There's a grease-filled gear room in the side of our robot's wrist, closed by a flat 3 mm steel cover. Please design the seal under it.

Coordinates are from the tilt axis, x forward and z up. The cover's seat runs from x −62 to 122 and is ±56 mm high. Behind x −36 it narrows to ±18 mm at the end. The room's opening reaches from x −44 to 96 and ±40 mm, narrowing at the back as well. At the front a 35 mm bore about x 81, z 0 widens it to x 98.5. The seat is made of two castings with a steel shim of about 1 mm between them, at x 102 to 103, so there can be a slight step. The shim is bedded in sealant, and its edge lies 0.2 mm below the seat. M4 screws sit at x −28, 30 and 88, z ±48, and M6 screws at x −53 and 112, z 0.

There's no pressure beyond the churning grease, but the wrist gets splashed. The cover comes off for service. We'll use 1,200 a year.

An O-ring would need a groove, and any ring that took in the front screw would have to cross the joint between the castings. A flat sheet gasket bridges that joint and needs only the milled faces, so I cut one from NBR, which stands grease.

It is 1 mm thick and squeezed to about 0.8 mm. That fifth of its thickness is there to take up a small step between the castings.

The outline stays 1 mm inside the seat, so no rubber shows round the cover. The window follows the gear room's opening, but runs straight past the bore at the front, where a lip of rubber up to 2.5 mm wide hangs over it. That leaves a land 15 mm wide above and below. At the front there are 6 mm between the window and the castings' joint, but beside the bore only 3.5 mm of that is seat. With no pressure behind the grease and the front M6 screw close by, that is enough.

Holes of 4.5 and 6.6 mm pass the M4 and M6 screws, which also keep the sheet in place. One steel-rule die cuts outline, window and holes in a stroke, which is cheap enough to fit a new gasket at each service.

The part in OpenSCAD (millimetres):

```openscad
// Wrist gasket, drawn lying flat: x is forward, y is the brief's z, and the thickness runs along z.

$fn = 96;

eps = 0.5;
thickness = 1;

J6_SEAT = 122;
CASE_HALF = 56;
GEAR_COVER_SPOTS = [for (x = [-28, 30, 88], y = [-48, 48]) [x, y]];
CASE_END_SPOT = [-53, 0];
PLATE_END_SPOT = [112, 0];

// Corners run counterclockwise: x, y, radius
GEAR_ROOM = [[96, -40, 10], [96, 40, 10], [-26, 40, 10], [-44, 12, 10], [-44, -12, 10], [-26, -40, 10]];

function gear_case_side(end) = [
    [end, -CASE_HALF, 3], [end, CASE_HALF, 3], [-36, CASE_HALF, 12],
    [-62, 18, 14], [-62, -18, 14], [-36, -CASE_HALF, 12]
];

function heading(p, q) = atan2(q[1] - p[1], q[0] - p[0]);

// Points of the arc that rounds corner c between its neighbours
function arc(before, c, after, steps = 24) =
    let (
        r = c[2],
        start = heading(before, c),
        turn = (heading(c, after) - start + 360) % 360,
        mid = start + turn / 2 + 90,
        reach = r / cos(turn / 2)
    )
    [for (i = [0:steps])
        let (a = start - 90 + turn * i / steps)
        [c[0] + reach * cos(mid) + r * cos(a), c[1] + reach * sin(mid) + r * sin(a)]];

// A convex outline with rounded corners
module outline(corners) {
    n = len(corners);
    polygon([for (k = [0:n - 1])
        each arc(corners[(k + n - 1) % n], corners[k], corners[(k + 1) % n])]);
}

module holes(d, spots) {
    for (at = spots)
        translate([at[0], at[1], -eps])
            cylinder(d = d, h = thickness + 2 * eps);
}

difference() {
    linear_extrude(thickness)
        offset(delta = -1)
            outline(gear_case_side(J6_SEAT));

    holes(4.5, GEAR_COVER_SPOTS);
    holes(6.6, [CASE_END_SPOT, PLATE_END_SPOT]);

    translate([0, 0, -eps])
        linear_extrude(thickness + 2 * eps)
            outline(GEAR_ROOM);
}
```
